A hidden hinge needs its moving half: the piece welded inside a sheet-steel door, two per door, 8,000 a year.

Datum is the vertical pin axis. The door's inside face lies 11.5 mm in front of it, and the inside of the door's skirt 5 mm to the outside. A foam gasket is bonded to the door from 8 mm to the inside onward; stay clear of it.

The fixed half is 110 mm long with three knuckles, 8.3 mm in diameter. Between them are two gaps of 29.2 mm on 47 mm pitch, in which this part turns with 1.2 mm of end play. The pin is 4 mm. The parts are painted after welding and then greased.

The door's weight hangs on it. The worst load comes when someone pushes the open door against its stop: 700 N at the pin, across the leaf. The door's sheet is only 1.5 mm, so spread that load.

With 700 N at the pin and the door's face 11.5 mm away, the leg between them works in bending. I give it the hinge's full 110 mm. In 2 mm strip the stress is then 700 × 10.5 / 73 = 100 MPa by hand, if the load spreads evenly. It may not, so a sample should be pushed to the stop before the die is finished. S355MC is strong for a steel that takes the curl.

The two knuckles are 28 mm long, which leaves the 1.2 mm of end play. The spaces beside them are cut to 4.8 mm from the axis, so the fixed knuckles clear by 0.65 mm. The bore is 4.3 mm, for paint and grease.

The leg stands 0.85 mm inside the skirt. The foot runs inward to 5 mm past the axis, 3 mm short of the gasket, and spreads the load along the door's sheet. At this volume a progressive die makes it.

CAD program (FreeCAD, mm):

```python
"""Door leaf. Two knuckles on a long foot, which spreads the load of the stop over the door's sheet."""

import math

import FreeCAD as App
import Part
from FreeCAD import Vector

SHEET = 1.5
HINGE_Y = 13
LEAF_T, LEAF_BEND, KNUCKLE_BORE, CURL = 2, 2, 4.3, 290
CURL_R = (KNUCKLE_BORE + LEAF_T) / 2  # to the middle of the strip
LEAF_L = 110
KNUCKLE_L = 28
KNUCKLE_PITCH = 47
DOOR_GAP = KNUCKLE_PITCH - KNUCKLE_L
NOTCH, NOTCH_CORNER = 4.8, 1  # from the pin to the floor of the gaps between knuckles
DOOR_TOE = 5


def polar(centre, radius, angle):
    a = math.radians(angle)
    return centre + Vector(radius * math.cos(a), radius * math.sin(a), 0)


def arc(centre, radius, start, end):
    points = [polar(centre, radius, a) for a in (start, (start + end) / 2, end)]
    return Part.Arc(*points).toShape()


foot_y = SHEET + LEAF_T / 2 - HINGE_Y
z = -LEAF_L / 2
inner, outer = CURL_R - LEAF_T / 2, CURL_R + LEAF_T / 2
foot_top, foot_bottom = foot_y + LEAF_T / 2, foot_y - LEAF_T / 2
pin = Vector(0, 0, z)
bend = Vector(-inner + LEAF_BEND, foot_top + LEAF_BEND, z)
tip = 180 - CURL

profile = Part.Wire([
    arc(pin, outer, tip, 180),
    Part.makeLine(Vector(-outer, 0, z), Vector(-outer, bend.y, z)),
    arc(bend, LEAF_BEND + LEAF_T, 180, 270),
    Part.makeLine(Vector(bend.x, foot_bottom, z), Vector(DOOR_TOE, foot_bottom, z)),
    Part.makeLine(Vector(DOOR_TOE, foot_bottom, z), Vector(DOOR_TOE, foot_top, z)),
    Part.makeLine(Vector(DOOR_TOE, foot_top, z), Vector(bend.x, foot_top, z)),
    arc(bend, LEAF_BEND, 270, 180),
    Part.makeLine(Vector(-inner, bend.y, z), Vector(-inner, 0, z)),
    arc(pin, inner, 180, tip),
    Part.makeLine(polar(pin, inner, tip), polar(pin, outer, tip)),
])
leaf = Part.Face(profile).extrude(Vector(0, 0, LEAF_L))

notch = Part.makeBox(2 * NOTCH, 4 * NOTCH, DOOR_GAP, Vector(-NOTCH, -NOTCH, -DOOR_GAP / 2))
notch = notch.makeFillet(NOTCH_CORNER, [e for e in notch.Edges if e.BoundBox.XLength > NOTCH])
for i in (-1, 0, 1):
    leaf = leaf.cut(notch.translated(Vector(0, 0, i * KNUCKLE_PITCH)))

result = leaf.removeSplitter()
Part.show(result)
```
